This part is a side wall of a hospital cart's chassis, with a rear wheel outside it. Positions are in mm ahead of the chassis datum and above the floor.

- Meets the deck's underside at 242, from 3 to 283 ahead; a rear cross wall at 3 to 9 ahead, 70 to 242 high; and a front cross wall at 279 to 283 ahead, 108 to 242 high.
- Carries the wheel's M16 bolt at (57, 80). Wheel load: 1,000 N off a threshold, 43 mm outside the wall.
- Carries a brake shaft at (147.9, 94.4) in a bush of 18 outside diameter; the shaft pushes forward with about 850 N. The bushes of both walls must line up.
- A 10 mm pin, 24 from the shaft's centre, swings with it and must be stopped at 65° above and 25° below straight ahead.
- Outside, it also carries a wheel cover and, at (155, 169), a brake leaf's root.
- Stays 30 mm off the floor.
- 200 a year, for left and right.

The wall is a flat job with a few accurate holes, so I cut it by laser from 6 mm S235 and weld it in. The wheel's 1,000 N at 43 mm bends it with 43 Nm; over a strip 100 mm wide that is 72 MPa, well under the steel's 235.

The outline follows the work. It is full height under the deck, hangs to 38 mm above the floor round the axle, slopes up under the brake shaft to 66 mm, and steps to 108 mm ahead of it, where only deck and front cross wall need metal.

The axle hole is 16.2 mm. The bush hole is left small by the laser and reamed to 18 mm with both walls welded in place, because welding would pull finished holes out of line. The pin runs in an arc slot 10.4 mm wide, whose two ends are the stops. With no folds or countersinks, one plate serves both sides.

CAD program (build123d, mm):

```python
"""Cheek. Its inner face is x = 0; both sides take the same plate."""

from build123d import *

FORE = (0, 1, 0)
RIGHT = (1, 0, 0)
LEFT = (-1, 0, 0)
CUT = Mode.SUBTRACT
DECK_Z = 250
DECK_T = 8
DECK_REAR = 3
DECK_FRONT = 283
UNDER_DECK = DECK_Z - DECK_T
CHEEK_T = 6
SPINE_H = 100
SPINE_TOP = 208
SPINE_LOW = SPINE_TOP - SPINE_H
AXLE_Y = 57
WHEEL_D = 160
AXLE_Z = WHEEL_D / 2
HOOD_LOW = 38
PARK_FLATS = (4, 7.7)
PARK_TURN = 90
PARK_BUSH = (18, 24, 1.5)
SHOE_T = 1.5
SHOE_GAP = 1.5
SHOE_LEAN = 10
SHOE_CAM = 30
PEDAL_ANGLE = 75
PARK_STOP_R = 24
PARK_STOP_D = 10
PLATE_LOW = 62


def seat(point, way):
    """A place whose z points along way: where a screw's head bears, or a round piece stands."""
    return Location(Plane(point, x_dir=FORE if abs(way[0]) > 0.5 else RIGHT, z_dir=way))


SHOE = Location((0, AXLE_Y, AXLE_Z), (-SHOE_LEAN, 0, 0)) * Pos(0, WHEEL_D / 2 + SHOE_GAP)  # the leaves' inner face; z runs up them
PARK = SHOE * seat((0, SHOE_T + PARK_FLATS[0], SHOE_CAM), RIGHT)


def pin(places, d, start, end, mode=Mode.ADD):
    """Cylinders along each place's z, from start to end."""
    with Locations(*[p * Pos(0, 0, (start + end) / 2) for p in places]):
        Cylinder(d / 2, abs(end - start), mode=mode)


def drill(places, d, depth, start=0):
    """Holes that go in from each place, start to depth under it."""
    pin(places, d, -start, -depth, CUT)


def outline(plane, corners):
    """A polygon; a corner's third number is its radius."""
    with BuildSketch(plane) as sketch:
        Polygon(*[c[:2] for c in corners], align=None)
        for u, v, radius in (c for c in corners if len(c) > 2 and c[2]):
            fillet(sketch.vertices().sort_by_distance((u, v, 0))[0], radius)
    return sketch.sketch


def slab(plane, corners, depth, mode=Mode.ADD):
    extrude(outline(plane, corners), depth, dir=plane.z_dir, mode=mode)


def arc_slot(plane, radius, angles, width, depth):
    with BuildSketch(plane) as sketch:
        SlotArc(Edge.make_circle(radius, start_angle=angles[0], end_angle=angles[1]), width)
    extrude(sketch.sketch, depth, dir=plane.z_dir, mode=CUT)


with BuildPart() as part:
    slab(Plane.YZ, [(DECK_REAR, UNDER_DECK), (DECK_REAR, PLATE_LOW), (24, HOOD_LOW, 12), (118, HOOD_LOW, 12), (187, PLATE_LOW + 4, 12), (187, SPINE_LOW, 10), (DECK_FRONT, SPINE_LOW), (DECK_FRONT, UNDER_DECK)], CHEEK_T)
    drill([seat((0, AXLE_Y, AXLE_Z), LEFT)], 16.2, CHEEK_T)
    pin([PARK], PARK_BUSH[0], 0, CHEEK_T, CUT)
    arc_slot(Plane(PARK), PARK_STOP_R, (PEDAL_ANGLE - PARK_TURN, PEDAL_ANGLE), PARK_STOP_D + 0.4, CHEEK_T)

result = part.part
```
